Each sweeper has three disc brushes, and each brush needs a hub to join it to its gearmotor: 600 a year. Take the top face of the brush's plastic disc as datum. The disc is 20 thick, with a 40 centre hole and three 9 holes on a 76 circle. The motor's 20 shaft points down, with a 6 wide key 28 long; its shoulder is 8 above the datum and its end 29.5 below, with an M8 thread for an end screw and a 32 washer. Peak torque is 20 N m. The joint sits just above the road in wet grit, and worn brushes are changed often without disturbing the motor.

Changing the disc must not mean pulling the hub, so the two have separate fixings. The hub stays on the shaft under the end screw, and the disc hangs from three M8 threads in its flange, with screws from below.

The flange is 100 across and 8 thick, filling the space up to the shaft's shoulder. A 39.8 boss centres the disc and runs on to 30 below the datum. That is 10 past the disc and 0.5 past the shaft's end, so the washer clamps the hub hard against the shoulder and never touches plastic.

Torque is light for steel: 20 / 0.010 = 2 kN on the key, about 29 MPa on its flank, and 175 N at each disc screw. C45 is chosen for threads that last through many brush changes.

The hub is turned and bored to 20 H7. The keyway runs right through, so it can be broached. The part is zinc plated against the wet.

The model, in CadQuery:

```python
"""Brush hub."""

import cadquery as cq

BRUSH_H, DISC_T, BRUSH_PCD = 150, 20, 76

HUB_LOW = BRUSH_H - DISC_T - 10


def make_brush_hub():
    """Origin on the flange's underside. Bore 20 H7 with a DIN 6885 keyway."""
    low = HUB_LOW - BRUSH_H
    keyway = cq.Workplane("XY").box(12.8, 6, 100, centered=(False, True, True))
    holes = (
        cq.Workplane("XY", origin=(0, 0, -20))
        .polarArray(BRUSH_PCD / 2, 60, 360, 3)
        .circle(8 / 2)
        .extrude(40)
    )
    return (
        cq.Workplane("XZ")
        .polyline([(10.5, low), (19, low), (19.9, low + 0.9), (19.9, 0), (49.5, 0), (50, 0.5), (50, 7.5), (49.5, 8), (10.5, 8), (10, 7.5), (10, low + 0.5)])
        .close()
        .revolve(360, (0, 0, 0), (0, 1, 0))
        .cut(keyway)
        .cut(holes)
    )


result = make_brush_hub()
```
